Each finger of a prosthetic hand is bent by an endless cord. Its upper end needs an anchor that can be tightened after assembly. The yearly need is 800.

The anchor slides in a pocket of the fingertip's core, 3.6 mm wide. Take z = 0 at the anchor's lower end in mid-travel and y toward the finger's back; the pocket's floor is at y = -1.45, its open side is covered by the soft tip from y = -4.6, and its top is at z = 8.6, with a corner rounded to 1.05 mm at either side. An M1.6 screw comes through that top at y = -2.7, its thread reaching down to z = 4.8.

The cord is 0.7 mm thick. Its two strands arrive from below and the loop must hang on the anchor without slipping off or being cut. At the finger's limit the loop pulls with 1,200 N, all of it through the screw. Take-up of a few tenths of a millimetre either way is enough.

The pull and the screw should lie in one line, or the slide would jam in its pocket. So this is a small slide, 3.5 mm wide, 7.6 mm long and 3 mm thick, with the screw's thread in its upper end and a bollard for the cord below. Square upper corners would meet the pocket's rounded ones after a rise of 0.27 mm, just short of the take-up needed, and the screw would then feel tight on a slack cord. A chamfer of 0.5 mm on these two corners lets the slide rise 0.77 mm.

The bollard is 2 mm wide with a half-round top, over which the loop hangs. It stands 1.4 mm high and ends 0.05 mm from the pocket's floor, so the cord can't slip off. Its foot is 4.2 mm², and 1,200 N shears it with 285 MPa. The 1.6 mm plate that carries it is worked harder, as the pull runs 1.2 mm off its middle and the thread's core hole cuts a groove in it: 230 MPa of tension and 1,170 of bending make 1,400 MPa at its inner face, about where this steel begins to yield. The whole section gives way only near 2,000 N, past the 1,550 N that break the screw. But the inner corners, under the thread and round the bollard's foot, are drawn sharp, and must be milled with a radius of 0.2 mm, or they may crack in hardening.

The upper 3.6 mm keep their full thickness for the M1.6 thread. The screw itself is the weaker part: 1,200 N on its 1.27 mm² is 945 MPa, so it must be of class 12.9.

The slide is milled from 420 stainless, tapped, parted off and hardened to 48 HRC. Tumbling rounds the edges near the cord.

The part in CadQuery (millimetres):

```python
"""Tendon adjuster. A slide with a round bollard for the tendon's upper bight, which the pocket's floor keeps on. Its screw draws it up, in line with the pull,
until the open finger's tendon is taut; its chamfered upper corners give it room to move either way. Screw and slide bear more than the loop's 1200 N."""

import cadquery as cq

PITCH = {1.6: 0.35, 2: 0.4, 2.5: 0.45, 3: 0.5, 4: 0.7, 6: 0.5, 9: 0.5}
ADJUSTER_W = 3.5
ADJUSTER_L = 7.6
ADJUSTER_Y = (-4.5, -2.9, -1.5)
BOLLARD, ADJUSTER_NUT_L, ADJUSTER_SCREW_Y = (2, 2.4), 3.6, -2.7
ADJUSTER_BEVEL = 0.5  # on the upper corners, which would else meet the pocket's rounded ones too soon


def tongue(plane, width, round_end, corner, length):
    """A strip with one square end, its corners rounded, and one half round."""
    centre = round_end - width / 2
    return (
        plane.moveTo(-width / 2, 0)
        .lineTo(width / 2, 0)
        .lineTo(width / 2, centre)
        .threePointArc((0, round_end), (-width / 2, centre))
        .close()
        .extrude(length)
        .edges("|Y and <Z")
        .fillet(corner)
    )


def tapped(body, mouth, d, depth):
    """A blind thread, with its core hole three pitches deeper."""
    return (
        body.copyWorkplane(cq.Workplane("XY", origin=mouth))
        .circle(d / 2)
        .cutBlind(-depth)
        .copyWorkplane(cq.Workplane("XY", origin=mouth))
        .circle((d - PITCH[d]) / 2)
        .cutBlind(-(depth + 3 * PITCH[d]))
    )


front, foot, back = ADJUSTER_Y
nut_z = ADJUSTER_L - ADJUSTER_NUT_L

adjuster = (
    cq.Workplane("YZ")
    .polyline([(front, 0), (foot, 0), (foot, nut_z), (back, nut_z), (back, ADJUSTER_L), (front, ADJUSTER_L)])
    .close()
    .extrude(ADJUSTER_W / 2, both=True)
    .edges("|Y and >Z")
    .chamfer(ADJUSTER_BEVEL)
)
bollard = tongue(cq.Workplane("XZ", origin=(0, back, 0)), BOLLARD[0], BOLLARD[1], 0.6, back - foot)
adjuster = adjuster.union(bollard)
adjuster = tapped(adjuster, (0, ADJUSTER_SCREW_Y, ADJUSTER_L), 1.6, ADJUSTER_NUT_L)

result = adjuster
```
